Four of these hold the upper deck of a small robot arm above its base plate, standing on a 118 mm circle with 64 mm between the two plates' facing surfaces. M3 screws come through both plates and reach about 6 mm past those surfaces; a servo on the deck twists it with up to 1.47 N·m, the arm tips it with up to 1.17 N·m, and one post passes through a 7 mm hole in a circuit board without touching it. The room is dry, the posts stay in view, and 800 are needed a year.

The twist puts 1.47 / (4 × 0.059) = 6.2 N sideways on each post. With both ends held, that bends the ends with 6.2 × 32 = 200 N·mm. A 5 mm round with an M3 thread in it has a section modulus of 10.7 mm³, so the stress is about 19 MPa, which is low for brass. Tipping adds 1.17 / 0.118 = 10 N along a post, under 1 MPa. The same 5 mm leaves 1 mm all round in the board's hole and 1 mm of wall outside the thread.

Brass bar is turned to length and tapped at both ends; it cuts in short chips, which suits blind holes. Each thread is 8 mm deep in a 10 mm drilling, so a screw that enters 6 mm clamps the plate before it bottoms. The ends are square, with 0.3 mm chamfers, because they set the deck level. Nickel plating keeps the visible brass from tarnishing.

The model, in FreeCAD:

```python
"""Post."""

import FreeCAD as App
import Part
from FreeCAD import Vector
from math import radians, tan

M3 = 3
M3_CORE = 2.5
EDGE_BREAK = 0.3
DRILL_POINT = 118
POST_D = 5
POST_L = 64
POST_THREAD_L, POST_DRILL_L = 8, 10
diameter = POST_D
length = POST_L
thread = M3
core = M3_CORE
thread_l = POST_THREAD_L
drill_l = POST_DRILL_L

point = drill_l + core / 2 / tan(radians(DRILL_POINT / 2))
pillar = Part.makeCylinder(diameter / 2, length)
pillar = pillar.makeChamfer(EDGE_BREAK, [e for e in pillar.Edges if isinstance(e.Curve, Part.Circle)])

profile = Part.makePolygon([
    Vector(0, 0, 0),
    Vector(thread / 2 + 0.1, 0, 0),
    Vector(thread / 2, 0, 0.1),
    Vector(thread / 2, 0, thread_l),
    Vector(core / 2, 0, thread_l),
    Vector(core / 2, 0, drill_l),
    Vector(0, 0, point),
    Vector(0, 0, 0),
])
hole = Part.Face(profile).revolve(Vector(0, 0, 0), Vector(0, 0, 1), 360)
pillar = pillar.cut(hole)
pillar = pillar.cut(hole.mirror(Vector(0, 0, length / 2), Vector(0, 0, 1)))

result = pillar
Part.show(result)
```
